Two rigid lines run along the back of a manipulator's boom: one takes water-glycol at 140 bar out to the valves of its wrist, and the other brings it back. Each runs straight through four clamps for 16 mm tube, 30 mm wide, with their middles at 0, 450, 1,400 and 2,380 mm. At both ends a cutting-ring union for 16 mm tube follows, which takes in 25 mm of the line and leads on to a hose.

The two wrist drives together draw about 4 l/min. Sparks and radiant heat reach the boom from the slab below, and it swings and stops several times a minute. Six lines are built in a year.

Clamps and unions settle the outside at 16 mm, so wall and length are left. With a 2 mm wall the bore is 12 mm. The hoop stress is 14 MPa × 12 / (2 × 2) = 42 MPa, far below the 235 MPa yield of plain steel, and the wall is stiff enough for a cutting ring to bite. At 4 l/min the fluid moves at 0.6 m/s, so pressure loss over this length is small.

The line runs 60 mm past the middle of each end clamp: 2,380 + 120 = 2,500 mm. Beyond the clamp's face that leaves 45 mm, of which the union takes 25 mm, and 20 mm stays clear for the nut.

Seamless precision tube for hydraulics, E235 normalised (EN 10305-4), is sawn square and deburred, with no bends. Its yield is the same 235 MPa as that of structural S235 tube, which is not held round and true enough for a cutting ring. Rigid steel stands sparks better than a hose would here. The paint goes on outside only, and the last 25 mm at each end is masked: there the cutting ring must bite and seal on bare steel.

CAD program (CadQuery, mm):

```python
"""Boom line, along z from one end. The first clamp's middle, 1100 in LINE_CLAMPS, lies at z = 60."""

import cadquery as cq

LINE_D = 16
LINE_CLAMPS = (1100, 1550, 2500, 3480)

BOOM_LINE = (LINE_CLAMPS[0] - 60, LINE_CLAMPS[-1] + 60)
d = LINE_D
wall = 2
length = BOOM_LINE[1] - BOOM_LINE[0]

result = cq.Workplane("XY").circle(d / 2).circle(d / 2 - wall).extrude(length)
```
